If the controller fails, this fixed piece must begin to stop a robot's upper arm 3° past its range of +135° and -70°, by meeting a rubber strip at either end of a track in the arm. It sits on a reducer's flange, where a 6 mm dowel hole lies on a 133 mm circle with an M6 case screw 11.25° to each side of it; at the arm's zero the strips' faces stand 163° and 98° from that dowel, the first closing as the arm turns positive. The track follows the same circle, is 14 mm wide, and runs from 8 to 32 mm above the flange; the drive can press with 412 N m, a full-speed run brings 35 J, and 300 pieces a year are needed.

The angles set the length: 163 - 135 - 3 and 98 - 70 - 3 both leave 25°, so the dog is a sector of 50° about the dowel. It is 12 mm wide in the 14 mm track and 31 high, 1 mm short of the floor.

At peak torque a face takes 412 / 0.0665 = 6.2 kN. I mill it from C45 flat bar. The dowel locates it and takes the blow: 6.2 kN over 28.3 mm² is 219 MPa in shear if friction under the screws gives no help. An unhardened dowel has little or nothing in hand at that, so it must be a hardened one (ISO 8734).

The two case screws clamp it, so the flange needs no extra threads. Their heads lie in a notch 6 mm deep and 38 wide, flush with the top. The notch stops short of both ends, so the striking faces keep their full height.

CAD program (build123d, mm):

```python
"""J2 dog. z = 0 lies on the reducer's flange, and the dog stands up from it toward -z; the origin is on the joint's axis, and +x runs through the dowel."""

import math
from typing import NamedTuple
from build123d import *

UPRIGHT = Plane.XY
RANGES = {"J1": (-165, 165), "J2": (-70, 135), "J3": (-85, 85), "J4": (-150, 150), "J5": (-240, 30), "J6": (-360, 360)}
TIGHT = 0.02
CLEARANCE = {3: 3.4, 4: 4.5, 5: 5.5, 6: 6.6, 8: 9, 10: 11}
COUNTERBORE = {3: 6, 4: 8, 5: 10, 6: 11, 8: 14, 10: 18}
DRILL_POINT = 140
DOWEL = 5
DOWEL_LONG = 12
OVERRUN = 3
TRACK_DEEP = 24
BUFFER = 10
DOG_WIDE, DOG_THICK, DOG_SEAT, DOG_DOWEL, DOG_DOWEL_LONG = 12, 31, 25, 6, 20
J2_CASE_CIRCLE = 133


class Buffer(NamedTuple):
    """A strip of polyurethane, bent along a circle. It gives 40% at 22 MPa, and has then taken 4 J a cm3."""
    circle: float
    wide: float
    high: float
    long: float

    def degrees(self, length):
        return math.degrees(2 * length / self.circle)


class Stop(NamedTuple):
    """A dog on a dowel, under two of a reducer's screws: its buffers, its place and half its length in degrees, and how far the arm turns about it."""
    buffer: Buffer
    angle: float
    half: float
    turns: tuple

    def ends(self, behind=0.0):
        """Degrees round the arm's hub of the buffers' faces, or of places so far behind them."""
        reach = self.half + OVERRUN + self.buffer.degrees(behind)
        return self.angle - self.turns[1] - reach, self.angle - self.turns[0] + reach


J2_STOP = Stop(Buffer(133, BUFFER, TRACK_DEEP, 45), 292.5, 25, RANGES["J2"])


class Holes(NamedTuple):
    """Like holes at spots of a plane. They start at a station on its normal and run one way (1 or -1)."""
    plane: Plane
    spots: list
    at: float
    way: int
    d: float
    depth: float
    thread: int = 0
    tapped: float = 0
    sink: float = 0
    sunk: float = 0
    reamer: float = 0
    reamed: float = 0
    point: float = DRILL_POINT

    def places(self, down=0.0):
        """One for each hole, so far down it, with z pointing out."""
        return [Plane(self.plane.from_local_coords((u, v, self.at + self.way * down)), self.plane.x_dir, self.plane.z_dir * -self.way).location for u, v in self.spots]


def circle(d, count, first=0.0, about=(0, 0)):
    turns = [math.radians(first + 360 * k / count) for k in range(count)]
    return [(about[0] + d / 2 * math.cos(t), about[1] + d / 2 * math.sin(t)) for t in turns]


def corners(u, v, about=(0, 0)):
    return [(about[0] + a * u, about[1] + b * v) for a, b in ((1, 1), (-1, 1), (-1, -1), (1, -1))]


def clear(plane, spots, at, way, size, through, sunk=0.0, sink=0.0):
    return Holes(plane, spots, at, way, CLEARANCE[size], through + 0.5, sink=(sink or COUNTERBORE[size]) if sunk else 0, sunk=sunk)


def reamed(plane, spots, at, way, d=DOWEL + TIGHT, depth=DOWEL_LONG / 2 + 0.5):
    return Holes(plane, spots, at, way, round(d - 0.2, 1) if d < 13 else round(d) - 0.5, depth + 1, reamer=d, reamed=depth)


def outline(points):
    """A sketch through corners (u, v), or (u, v, radius) if rounded."""
    with BuildSketch() as sketch:
        Polygon(*[p[:2] for p in points], align=None)
        for u, v, radius in (p for p in points if len(p) > 2):
            fillet(sketch.vertices().sort_by_distance((u, v, 0))[0], radius)
    return sketch.sketch


def oblong(wide, high, radius, at=(0, 0)):
    return outline([(*p, radius) if radius else p for p in corners(wide / 2, high / 2, at)])


def sector(d, wide, start, end):
    """A strip with square ends along a circle, between two angles."""
    with BuildSketch() as sketch:
        with BuildLine():
            inner, outer = (CenterArc((0, 0), (d + side * wide) / 2, start, end - start) for side in (-1, 1))
            Line(inner @ 0, outer @ 0)
            Line(inner @ 1, outer @ 1)
        make_face()
    return sketch.sketch


def pad(sketch, plane, start, end, taper=0.0, mode=Mode.ADD):
    """Extrudes a sketch between two stations."""
    extrude(plane.offset(start).from_local_coords(sketch), abs(end - start), dir=plane.z_dir * math.copysign(1, end - start), taper=taper, mode=mode)


def pocket(sketch, plane, start, end, taper=0.0):
    pad(sketch, plane, start, end, taper, Mode.SUBTRACT)


def spin(profile, plane=UPRIGHT, mode=Mode.ADD):
    """Revolves corners (radius, station) about the plane's normal."""
    side = Plane(plane.origin, plane.x_dir, -plane.y_dir)
    revolve(side.from_local_coords(outline(profile)), Axis(plane.origin, plane.z_dir), mode=mode)


def drill(*sets):
    bits = []
    for h in sets:
        r, above = h.d / 2, 0.5 if h.sunk else 1.5
        steps = [(h.sink / 2, above), (h.sink / 2, -h.sunk), (r, -h.sunk)] if h.sunk else [(r, above)]
        for d, deep in ((h.thread, h.tapped), (h.reamer, h.reamed)):
            steps = [(d / 2, above), (d / 2, -deep), (r, -deep)] if d else steps
        with BuildPart() as bit:
            spin([(0, above), *steps, (r, -h.depth), (0, -h.depth - r / math.tan(math.radians(h.point / 2)))])
        bits += [place * bit.part.solid() for place in h.places()]
    add(bits, mode=Mode.SUBTRACT)


J2_CASE_SPOTS = circle(J2_CASE_CIRCLE, 16, 11.25)


def dog_holes(case_circle, case_spots, size):
    """For two neighbours among a reducer's screws, and for the dowel between them, which takes the blow."""
    pitch = 360 / len(case_spots)
    return (clear(UPRIGHT, [circle(case_circle, 1, side * pitch / 2)[0] for side in (-1, 1)], -DOG_SEAT, 1, size, DOG_SEAT),
            reamed(UPRIGHT, circle(case_circle, 1), 0, -1, DOG_DOWEL - TIGHT, DOG_DOWEL_LONG / 2 + 0.5))


J2_DOG_HOLES = dog_holes(J2_CASE_CIRCLE, J2_CASE_SPOTS, 6)


def dog_outline(stop):
    return sector(stop.buffer.circle, DOG_WIDE, -stop.half, stop.half)


def dog_notch(screws):
    """The screws' heads lie in it, between the two faces that strike."""
    x, y = screws.spots[1]
    return oblong(4 * DOG_WIDE, 2 * round(y + screws.d - 0.5), 0, (x, 0))


def dog(stop, screws, dowel):
    with BuildPart() as part:
        pad(dog_outline(stop), UPRIGHT, 0, -DOG_THICK)
        pocket(dog_notch(screws), UPRIGHT, -DOG_THICK, -DOG_SEAT)
        drill(screws, dowel)
    return part.part


result = dog(J2_STOP, *J2_DOG_HOLES)
```
